Three of these feet set a 137 kg master gauge down in exactly the same place every time; that makes 36 a year.

Datum is the underside of a machined pad on the gauge's frame, 50 mm square and 12 mm thick, with a 20 mm reamed bore. Above the bore a 13 mm passage runs up through the frame, open at the top.

Each foot lands in a hardened block with a 90° vee, 44 mm wide at the mouth and 50 mm long. When seated, the pad must be 74 mm above the block's top. The crane may bring the gauge in up to 12 mm off, and the foot has to slide home by itself. One foot can touch first and take the full 1.35 kN. The seats must not wear or dent over years of use.

The foot must find the vee, then repeat. A 90° cone matches the flanks, and its 16 mm flat tip enters a 44 mm mouth from (44 − 16)/2 = 14 mm off. The tip comes to rest 14 mm below the block's top, so the foot is 74 + 14 = 88 mm long.

A round foot needs no angular setting, so it is turned from C45 bar, 50 mm in diameter like the pad. The cone is hardened against dents and ground, because it alone sets the position.

A 19.96 mm spigot, 10 mm long, centres the foot in the pad's bore. An M12 thread, 24 mm deep from the spigot's end, takes a screw down the frame's passage. A worn foot can then be changed without touching the weldment.

CAD program (CadQuery, mm):

```python
"""Gauge foot."""

import cadquery as cq

PIN_PLAY = 0.04
LEAD_IN = 0.5
GAUGE_FOOT_D, GAUGE_FOOT_H, GAUGE_TIP_D, SPIGOT_D, SPIGOT_H = 50, 88, 16, 20, 10

r, tip, spigot = GAUGE_FOOT_D / 2, GAUGE_TIP_D / 2, (SPIGOT_D - PIN_PLAY) / 2
foot = (
    cq.Workplane("XZ")
    .polyline([
        (0, SPIGOT_H), (spigot - LEAD_IN, SPIGOT_H), (spigot, SPIGOT_H - LEAD_IN), (spigot, 0),
        (r - 1, 0), (r, -1), (r, r - tip - GAUGE_FOOT_H),
        (tip, -GAUGE_FOOT_H), (0, -GAUGE_FOOT_H),
    ])
    .close()
    .revolve(360, (0, 0), (0, 1))
    .faces(">Z")
    .workplane(origin=(0, 0, SPIGOT_H))
    .hole(12, 24)
)

result = foot
```
